- The fixed, hollow core of a rotary joint: a vacuum tube hangs from it and turns around it.
- Datum: z = 0 at the shoulder that presses a seal against a mounting plate above. Through 9.7 mm of plate and seals the neck screws into an M24 x 1.5 thread, 17 mm deep.
- Below, the turning adapter begins at z = -66 mm with a 32.2 mm bore, sealed by a 27 x 3 mm O-ring.
- Its bearing, 25 x 47 x 12 mm, lies from z = -80 to -92 mm. An M24 x 1.5 nut holds the inner ring from below.
- Side ports into the bore: M16 x 1.5 for a limiting valve, G1/8 for a gauge.
- Pull 0.5 kN; vacuum to -600 mbar; air flow 6.5 l/s.
- 40 a year.

Air and load share this piece, so the bore is a compromise. At 17 mm the air moves at 6,500 / 227 = 29 m/s, which costs only a few millibar. At the lower thread's relief, 21.6 mm in diameter, 139 mm2 of wall remain, and 0.5 kN gives under 4 MPa.

The upper thread is 23 mm long, so 13 mm engage beyond plate and seals. The body is 44 mm across, which leaves 13.5 mm of wall for the threads of the two side ports. It ends at z = -64 mm, 2 mm above the turning adapter.

Below it a 32 mm land carries the O-ring groove, 27.4 mm in diameter and 4 mm wide. In the 32.2 mm bore the ring is squeezed from 3 to 2.4 mm. The 25 mm bearing seat follows.

Aluminium bar is turned, threaded and cross-drilled, then anodised.

The model, in OpenSCAD:

```openscad
// Union neck.

$fn = 96;

eps = 0.01;

UNION = 44;
UNION_BORE = 17;
UNION_THREAD = 24;
UNION_RELIEF = 21.6;
UNION_TOP = 23;
UNION_SHOULDER = -64;
UNION_LAND = 32;
UNION_SEAT = -80;
UNION_END = -106;
UNION_RING_Z = -73;
UNION_GROOVE = 27.4;
GROOVE_WIDTH = 4;
UNION_BEARING = [25, 47, 12];  // 6005-2RS
UNION_NUT_Z = UNION_SEAT - UNION_BEARING[2];
UNION_RELIEF_Z = [UNION_NUT_Z - 3, UNION_NUT_Z + 0.5];
LIMITER_Z = -38;
GAUGE_Z = -45;
GAUGE_THREAD = 9.73;

// One diameter of a half section from z0 to z1, with a chamfer at either end.
function step(d, z0, z1, first = 0, last = 0) =
    let (way = sign(z1 - z0))
    concat(
        first != 0 ? [[d - 2 * first, z0], [d, z0 + way * abs(first)]] : [[d, z0]],
        last != 0 ? [[d, z1 - way * abs(last)], [d - 2 * last, z1]] : [[d, z1]]
    );

// A round piece from the (diameter, height) pairs of its half section.
module round_piece(points) {
    rotate_extrude()
        polygon([for (p = points) [p[0] / 2, p[1]]]);
}

// What drill and tap take away, going up along z; a hole ends in the drill's point.
module drill(d, depth, tap, tap_depth) {
    round_piece([
        [0, -eps], [tap, -eps], [tap, tap_depth],
        [d, tap_depth], [d, depth], [0, depth + 0.3 * d]
    ]);
}

module union_blank() {
    ring_low = UNION_RING_Z - GROOVE_WIDTH / 2;
    round_piece(concat(
        step(UNION_THREAD, UNION_END, UNION_RELIEF_Z[0], 1.2),
        step(UNION_RELIEF, UNION_RELIEF_Z[0], UNION_RELIEF_Z[1]),
        step(UNION_BEARING[0], UNION_RELIEF_Z[1], UNION_SEAT, 0.5),
        step(UNION_LAND, UNION_SEAT, ring_low, 0.7),
        step(UNION_GROOVE, ring_low, ring_low + GROOVE_WIDTH),
        step(UNION_LAND, ring_low + GROOVE_WIDTH, UNION_SHOULDER),
        step(UNION, UNION_SHOULDER, 0, 1, 0.5),
        step(UNION_THREAD, 0, UNION_TOP, 0, 1.2),
        step(UNION_BORE, UNION_TOP, UNION_END)
    ));
}

difference() {
    union_blank();

    // Gauge
    translate([UNION / 2, 0, GAUGE_Z])
        rotate([0, -90, 0])
            drill(8.8, 16, GAUGE_THREAD, 10);

    // Limiter
    translate([0, UNION / 2, LIMITER_Z])
        rotate([90, 0, 0])
            drill(14.5, 23, 16, 20);
}
```
